Three mains pins must keep their places within 0.2 mm in a soft plug while each takes up to 20 N along its axis. Taking the centre of the plug's mating face as datum, with earth upwards, the line pins lie 7 mm to either side and 2 mm down and the earth pin 2 mm up; each has a 2 x 4 mm blade, a 4.6 mm flange from 19.2 to 20.0 mm deep and a 2.8 mm round tail to 25.0 mm, which is later pressed to 3.2 mm wide round bare strands that end at 25.5 mm. The recess floor is at 16.5 mm, the plug outside measures 25.8 x 19.4 mm at 18 mm deep, hot plastic is later moulded over everything, poles need 2.5 mm between them, and 200,000 sets are made a year.

Position matters most, so the carrier is injection moulded round the pins before their tails are pressed. The tool's steel holds the blades and round tails and so sets the pitch. Flame-retardant PBT with 30% glass stays stiff beside live metal and under the later shots.

- **Plate:** it runs from 17.7 to 21.0 mm deep, enclosing each flange with 1.5 mm in front and 1.0 mm behind. That leaves 1.2 mm for soft plastic under the recess floor.
- **Outline:** 21 x 12.6 mm with two 3 mm bevels, well inside the plug.
- **Partitions:** two fins, 1.6 mm thick and 8 mm high, stand between the tails. They reach 25.5 mm, as far as the bare strands, and clear each pressed tail by about 1.1 mm, so a stray strand cannot cross directly.
- **Draft:** 1 degree each way from the rear face, where the tool parts.

The model, in CadQuery:

```python
"""Pin carrier."""

import cadquery as cq

DRAFT = 1
POLE_PITCH, EARTH_OFFSET = 14, 4
POLE_Y, POLE_Z = POLE_PITCH / 2, EARTH_OFFSET / 2
PLUG_POLES = {"live": (POLE_Y, -POLE_Z), "neutral": (-POLE_Y, -POLE_Z), "earth": (0, POLE_Z)}
PIN_T, PIN_W = 2, 4
PIN_R = 0.3
FLANGE_X, FLANGE_T, FLANGE_D = 19.2, 0.8, 4.6
TUBE_D = 2.8
CARRIER_X, CARRIER_T, CARRIER_W, CARRIER_H, CARRIER_BEVEL = 17.7, 3.3, 21, 12.6, 3
FIN_T, FIN_H, FIN_L = 1.6, 8, 4.5


def across(x):
    return cq.Workplane("YZ", origin=(x, 0, 0))


def keyed(width, height, bevel, radius):
    """Outline with two bevelled corners above and two round ones below."""
    y, z = width / 2, height / 2
    side = [(y, -z), (y, z - bevel), (y - bevel, z)]
    points = [*side, *[(-u, v) for u, v in reversed(side)]]
    return (
        cq.Sketch()
        .polygon([*points, points[0]])
        .vertices(">Y or >>Y[-2]")
        .fillet(radius / 3)
        .reset()
        .vertices("<Y")
        .fillet(radius)
        .reset()
    )


def open_pin():
    """The pin within the carrier: the blade, the flange that locks it and the round tube."""
    back = FLANGE_X + FLANGE_T
    blade = cq.Sketch().rect(PIN_T, PIN_W).vertices().fillet(PIN_R).reset()
    return (
        across(CARRIER_X)
        .placeSketch(blade)
        .extrude(FLANGE_X - CARRIER_X)
        .union(across(FLANGE_X).circle(FLANGE_D / 2).extrude(FLANGE_T))
        .union(across(back).circle(TUBE_D / 2).extrude(CARRIER_X + CARRIER_T - back))
    )


def carrier_shape():
    back = CARRIER_X + CARRIER_T
    # the plate narrows from its back towards the front
    plate = (
        cq.Workplane(cq.Plane(origin=(back, 0, 0), xDir=(0, -1, 0), normal=(-1, 0, 0)))
        .placeSketch(keyed(CARRIER_W, CARRIER_H, CARRIER_BEVEL, 1.5))
        .extrude(CARRIER_T, taper=DRAFT)
    )
    # partitions between the crimps
    fin = cq.Sketch().rect(FIN_T, FIN_H).vertices().fillet(0.5).reset()
    partition = across(back).placeSketch(fin).extrude(FIN_L, taper=DRAFT)
    for y in (-POLE_Y / 2, POLE_Y / 2):
        plate = plate.union(partition.translate((0, y, 0)))
    return plate


result = carrier_shape()
pin = open_pin()
for y, z in PLUG_POLES.values():
    result = result.cut(pin.translate((0, y, z)))
```
